A counterbalance cylinder swings through about 30° on a fixed 50 mm steel pin, between two iron lugs. Something must keep it midway between them, one piece on each side. All distances run along the pin from the cylinder's middle. The cylinder's aluminium block ends at 50 mm. Its 55 mm bore is free from 42 mm outward; further in sits a plain bush. The lug's face is at 145 mm. On the way the piece passes through a 66 mm hole in the drum's wall, at 136 to 140 mm. The cylinder weighs about 45 kg, so allow 450 N sideways. Nobody will grease it, and brick dust is about. The yearly need is 600.

This is a spacer that rubs on iron without grease, so I turn it from acetal tube. The load is light: 450 N on an end face of 62 mm outside and 51.2 inside, between its chamfers, is 0.47 MPa.

An 8 mm spigot fills the free end of the block's bore. At 55.08 mm it is 0.08 oversize, so it presses in and the sleeve swings with the cylinder. The shoulder behind it rests on the block's face. From there the body runs 94 mm, to 144, and leaves 1 mm to the lug. The cylinder can settle without binding.

The 50.2 mm bore clears the pin, which leaves the bearing work to the bush. At 63 mm outside, the body passes the drum's hole with 1.5 mm all round and closes most of it against dust.

The part in CadQuery (millimetres):

```python
"""Trunnion sleeve. z runs along the pin toward the lug; z = 0 is the shoulder, 50 mm from the cylinder's middle."""

import cadquery as cq

LEAD_IN = 0.5  # chamfer on seats and shaft ends

TRUNNION_SLEEVE = [(25.1, -8), (27.54, -8), (27.54, 0), (31.5, 0), (31.5, 94), (25.1, 94)]

sleeve = cq.Workplane("XZ").polyline(TRUNNION_SLEEVE).close().revolve(360, (0, 0, 0), (0, 1, 0))

# every edge but the inside corner at the shoulder
result = (
    sleeve.edges("%CIRCLE")
    .filter(lambda e: abs(e.Center().z) > 0.01 or e.radius() > 30)
    .chamfer(LEAD_IN)
)
```
